- Carries the winding of a kicking solenoid and guides its moving core. Distances are from the rear plate's inner face.
- Core: 24 mm steel, sliding 80 mm at up to 6 m/s, thousands of times, without oil.
- Winding: 1,430 turns of 0.8 mm enamelled wire, pulsed at 400 V, then 1 mm of tape. At least 5 mm of surface between copper and iron.
- Steel tube round it: 52 mm inside, 110 mm long.
- Steel plates at both ends: 10 mm thick, bored 31.2 mm.
- A return spring, 28.8 mm outside, bears on the bobbin from behind and needs the outer 6 mm of the rear plate's bore.
- A bush with a 24 mm spigot, 4 mm long, enters from the front.
- Five a year.

Acetal slides on steel without oil and insulates, so one piece can be both coil former and bearing. It is turned, with bore and both necks cut in one chucking, because the necks centre the core in the iron.

The 24.2 mm bore leaves 0.1 mm round the core. The tube's wall is only 1.9 mm, as every millimetre there takes room from the copper. Between the cheeks the winding has 97.6 x 10.8 mm, or 0.74 mm² a turn, which asks for tidy layers.

The cheeks are 6 mm thick, which gives the surface distance to the end plates. At 49.6 mm across they leave room for the tape inside the steel tube.

The rear neck is only 4 mm long. It ends inside the plate and forms the pocket in which the spring stands. The front neck is 10 mm long and runs through its plate. The body is 0.4 mm shorter than the tube, so the plates close on steel and not on plastic.

The model, in FreeCAD:

```python
"""Bobbin."""

import FreeCAD as App
import Part
from FreeCAD import Vector

LEAD = 0.5
YOKE_L = 110
PLATE_T = 10
CORE_D = 24
SLIDE_PLAY = 0.2
BOBBIN_TUBE = 28
BOBBIN_NECK = 31
BOBBIN_CHEEK = 6
BOBBIN_L = YOKE_L - 0.4
COIL_D = 49.6
BOBBIN_TAIL = 4  # the bobbin's rear neck ends inside the yoke, which leaves a pocket for the return spring


def half_section(*points):
    """A turned piece's section, as (radius, z)."""
    corners = [Vector(r, 0, z) for r, z in points]
    return Part.Face(Part.makePolygon(corners + corners[:1]))


bore, neck, tube, cheek, end = (CORE_D + SLIDE_PLAY) / 2, BOBBIN_NECK / 2, BOBBIN_TUBE / 2, COIL_D / 2, BOBBIN_L
part = half_section(
    (bore, -BOBBIN_TAIL), (neck - LEAD, -BOBBIN_TAIL), (neck, LEAD - BOBBIN_TAIL), (neck, 0), (cheek, 0), (cheek, BOBBIN_CHEEK), (tube, BOBBIN_CHEEK), (tube, end - BOBBIN_CHEEK),
    (cheek, end - BOBBIN_CHEEK), (cheek, end), (neck, end), (neck, end + PLATE_T - LEAD), (neck - LEAD, end + PLATE_T), (bore, end + PLATE_T),
).revolve(Vector(0, 0, 0), Vector(0, 0, 1), 360)

result = part
Part.show(result)
```
